Four posts hold a robot's upper body over its chassis, standing at the corners of a 184 × 128 mm rectangle between two 5 mm plates whose facing surfaces are 310 mm apart. Both plates have 9 mm clearance holes on the posts' axes, and a circuit board's edge passes 14 mm from two of those axes. At worst a post takes 500 N along its axis and 35 N sideways at the top, it must let the plates be taken apart repeatedly, and 4,000 are needed a year.

The 9 mm holes suit M8 screws, one into each end. A plain round bar, faced to length and tapped, is then all that's needed. I take 20 mm bar in 6061-T6, which is light and cuts cleanly.

The sideways load bends the post most. With both ends held by the plates, the moment is 35 × 310 / 2 = 5.4 N·m, or about 7 MPa at the threaded end, so strength doesn't set the diameter. The joint does: 20 mm leaves 6 mm of wall round the thread and a broad ring for the plate to sit on, and it still passes the board with 4 mm to spare.

The threads are 18 mm deep, over twice their diameter, so aluminium stands repeated tightening. Both ends have a 0.5 mm chamfer.

The part in CadQuery (millimetres):

```python
"""Upper post."""

import cadquery as cq

WALL = 3  # of the robot's ABS shells, whose profiles below set the post's length
UPPER_SKIRT = [(245.7, 262), (243, 204, 5)]
NECK = [(181, 442), (160, 511, 4)]
SLOT_TOP, NECK_TOP = (p[-1][1] for p in (UPPER_SKIRT, NECK))
MIDDLE_Z = SLOT_TOP - WALL
POST_D, POST_THREAD = 20, 18
UPPER_POST_L = NECK_TOP - MIDDLE_Z
length = UPPER_POST_L

result = (
    cq.Workplane("XY")
    .circle(POST_D / 2)
    .extrude(length)
    .edges("%CIRCLE")
    .chamfer(0.5)
    # M8 in both ends
    .faces(">Z")
    .workplane()
    .cboreHole(6.8, 8, POST_THREAD, depth=POST_THREAD + 4)
    .faces("<Z")
    .workplane()
    .cboreHole(6.8, 8, POST_THREAD, depth=POST_THREAD + 4)
)
```
